Two 80 mm wheels at the rear of a 23 kg hospital robot need a carrier that rocks about a fore-and-aft pin, so that all the robot's wheels stay on an uneven floor. Measured from the pin's axis, the wheels' middles lie 150 mm to each side at the same height, and each wheel's fixed sleeve, 12 mm across and bored for an M8 screw, ends 137 mm out; the pin runs in two pressed bushes, 9 mm outside, 12 mm long and with 3.3 mm flanges, between cheeks 58.2 mm apart, while a flat stop 160 mm long lies 9.3 mm above the axis, to be met after 1 degree either way, and a floor plate lies 12 mm below. Each wheel bears 53 N standing and 113 N when the robot is about to tip backward, the floor is mopped, weight here helps the robot's balance, and 20 are needed a year.

Weight is welcome and the loads are small, so a plain steel bar does the job: 50.8 x 15.88 mm flat, sawn to 274 mm, about 1.7 kg. Its ends then meet the sleeves 137 mm out.

The thickness sets the rocking. The top face lies 7.94 mm above the axis, which leaves 1.4 mm under the stop, and 80 mm x tan 1° is 1.4 mm. The width leaves 0.8 mm of end play between the cheeks once both bush flanges are in.

A 9 mm bore for the bushes runs through the full width. The bar is weakest there: 113 N x 150 mm over 1,750 mm³ is 9.7 MPa, which is nothing for S235.

Each end is tapped M8, 18 mm deep, so the wheel's screw clamps its sleeve straight against the bar and no bracket is needed. Bore and threads are made in a jig to keep them in line. Zinc plating guards against the wet floor, with the holes plugged to keep their size.

The part in OpenSCAD (millimetres):

```openscad
// Castor beam. Carries a castor on each end, and rocks about x.

$fn = 96;
eps = 0.01;

CASTOR_Y = 150;
SLEEVE_L = 20;
CASTOR_HUB_W = 14;
// in each end of the beam
AXLE_SCREW = 8;
AXLE_CORE = 6.8;
AXLE_TAP = 18;
AXLE_DRILL = 22;
// steel bar, whose weight draws the centre of mass back from the driven axle
BEAM_W = 50.8;
BEAM_T = 15.88;
BUSH_D = 9;
BEAM_L = 2 * (CASTOR_Y + CASTOR_HUB_W / 2 - SLEEVE_L);

// Tapped or reamed blind hole with its drill's point, going in along -z.
module blind(d, depth, core, drilled) {
    rotate_extrude()
        polygon([
            [0, eps],
            [d / 2, eps],
            [d / 2, -depth],
            [core / 2, -depth],
            [core / 2, -drilled],
            [0, -drilled - 0.3 * core]
        ]);
}

difference() {
    cube([BEAM_W, BEAM_L, BEAM_T], center = true);
    rotate([0, 90, 0])
        cylinder(d = BUSH_D, h = BEAM_W + 2 * eps, center = true);
    for (s = [1, -1])
        translate([0, s * BEAM_L / 2, 0])
            rotate([-90 * s, 0, 0])
                blind(AXLE_SCREW, AXLE_TAP, AXLE_CORE, AXLE_DRILL);
}
```
